Six push buttons on the robot's connector plate each free one joint's brake. A palm, a knee or a dropped spanner must not press them; a bare fingertip must. Design the piece that protects them.

Measure from the plate's centre, x across and y up. The buttons sit at y = 66, spaced 26 mm apart and centred on x = 0. Each has a 15 mm bezel, and the whole button stands 3 mm proud of the plate. The plate is 6 mm steel with M4 threads at (±83, 66).

Connector housings begin at x = ±96.5. Screw heads of 10.5 mm diameter sit at (±60, 92). The space below the buttons is free down to y = 40.

The robot works in dust and oil mist and gets knocked during maintenance. We need 150 a year.

The buttons stand only 3 mm high, so a flat plate with a hole over each one is enough. I make it 10 mm thick, which leaves every button 7 mm below the surface: a flat hand or a tool lying across it can't reach them.

The holes are 16 mm. They clear the 15 mm bezels by 0.5 mm all round, and leave 10 mm of steel between neighbours at the 26 mm spacing.

The outline is 182 x 38 mm. Its ends stop 5.5 mm short of the connectors, and its top edge passes 1.7 mm below the screw heads. Two 4.5 mm holes at x = ±83 take the M4 screws.

S235 plate, laser-cut, suits a flat shape at 150 a year and needs no die. The screw holes are drilled in a jig. Tumbling takes the sharp edges off a piece that hands press against, and dark paint keeps off rust.

The model, in CadQuery:

```python
"""Button shroud."""

import cadquery as cq

CLEAR = {3: 3.4, 4: 4.5, 5: 5.5, 6: 6.6, 8: 9, 10: 11, 12: 13.5, 16: 17.5, 20: 22, 24: 26}
BUTTON_Y = 66
BUTTON_SPOTS = [(26 * (k - 2.5), BUTTON_Y) for k in range(6)]
SHROUD_SIZE, SHROUD_THICK, SHROUD_HOLE, SHROUD_SPOTS = (182, 38), 10, 16, [(-83, BUTTON_Y), (83, BUTTON_Y)]  # the release buttons lie 7 below its face


def make_button_shroud():
    shroud = (
        cq.Workplane("XY")
        .center(0, BUTTON_Y)
        .rect(*SHROUD_SIZE)
        .extrude(SHROUD_THICK)
        .edges("|Z")
        .fillet(5)
    )
    buttons = cq.Workplane("XY").pushPoints(BUTTON_SPOTS).circle(SHROUD_HOLE / 2).extrude(SHROUD_THICK)
    screws = cq.Workplane("XY").pushPoints(SHROUD_SPOTS).circle(CLEAR[4] / 2).extrude(SHROUD_THICK)
    return shroud.cut(buttons).cut(screws)


result = make_button_shroud()
```
